We need 2,000 rear panels a year for a bathroom cabinet that stands against a wall; each keeps the cabinet square and lets the plumbing through, in damp air with some leaks. It lies in a recess 564 mm wide, 412 mm high and 4 mm deep, and rests against the rear edge of an 18 mm floor at the bottom and a 70 mm high rail at the top. Measured from the cabinet's underside and centre line, the wall drain comes at 42 to 93 mm on the centre, the valves lie at 105 to 235 mm up to 125 mm either side, the cabinet's floor has a slot 100 mm wide for the trap, and two 5 mm wall screws pass at 360 mm, 203 mm either side.

Everything turns on the opening. For valves and hands I cut 320 x 270 mm, from 55 to 325 mm up, which ends 17 mm below the upper rail. The lowest drain comes at 42 mm, so a notch 100 mm wide, matching the floor's slot, runs from the opening out through the lower edge. All inside corners have a 20 mm radius, for the router and against tearing.

The sheet is 4 mm plywood, flush in the recess and safer with leaks than hardboard or MDF. It is 563 mm wide, so it drops in with 0.5 mm of play at each side.

The notch leaves two separate feet, so each gets two screws into the floor's edge; four more go into the upper rail. These eight holes are countersunk, because the panel's rear face lies on the wall. The wall screws pass through plain 5.5 mm holes.

The model, in FreeCAD:

```python
"""Back."""

import FreeCAD as App
import Part
from FreeCAD import Vector

CAB_W = 582
CAB_H = 412
BOARD = 18
BACK_T, BACK_LAP, STRETCHER_H = 4, 9, 70
PIPE_W, PIPE_H, PIPE_Z, PIPE_R = 320, 270, 190, 20  # opening in the back
TRAP_W = 100
WALL_PITCH = 406
WALL_DROP = 52
BACK_SCREW_X = (-210, -70, 70, 210)
INNER_W = CAB_W - 2 * BOARD
BACK_SCREW_D, BACK_SCREW_CLEAR = 3.5, 4
WALL_SCREW_CLEAR = 5.5
ROOM = 0.5
SIDES = -1, 1

UPPER_Z = CAB_H - STRETCHER_H / 2
PIPE_BOTTOM = PIPE_Z - PIPE_H / 2

# (z, x) on the rear face
BACK_HOLES = [(z, x) for z in (UPPER_Z, BOARD / 2) for x in BACK_SCREW_X]
WALL_HOLES = [(CAB_H - WALL_DROP, s * WALL_PITCH / 2) for s in SIDES]

pipe_opening = Part.makeBox(
    PIPE_W, BACK_T, PIPE_H, Vector(-PIPE_W / 2, 0, PIPE_BOTTOM)
)
pipe_opening = pipe_opening.makeFillet(
    PIPE_R, [e for e in pipe_opening.Edges if abs(e.tangentAt(e.FirstParameter).y) > 0.99]
)
trap_opening = Part.makeBox(
    TRAP_W, BACK_T, 2 * PIPE_Z, Vector(-TRAP_W / 2, 0, -PIPE_Z)
)

back_w = INNER_W + 2 * (BACK_LAP - ROOM)
back = (
    Part.makeBox(back_w, BACK_T, CAB_H, Vector(-back_w / 2, 0, 0))
    .cut(pipe_opening)
    .cut(trap_opening)
)

# Corners where the trap slot meets the pipe opening
corners = [
    e
    for e in back.Edges
    if abs(abs(e.CenterOfMass.x) - TRAP_W / 2) < 0.01
    and abs(e.CenterOfMass.z - PIPE_BOTTOM) < 0.01
]
back = back.makeFillet(PIPE_R, corners)

inward = Vector(0, -1, 0)

holes = []
for z, x in BACK_HOLES:
    rear = Vector(x, BACK_T, z)
    shank = Part.makeCylinder(BACK_SCREW_CLEAR / 2, BACK_T, rear, inward)
    # 90 degree countersink, twice the screw diameter across
    head = Part.makeCone(BACK_SCREW_D, 0, BACK_SCREW_D, rear, inward)
    holes.append(shank.fuse(head))
for z, x in WALL_HOLES:
    holes.append(
        Part.makeCylinder(WALL_SCREW_CLEAR / 2, BACK_T, Vector(x, BACK_T, z), inward)
    )

result = back.cut(holes)
Part.show(result)
```
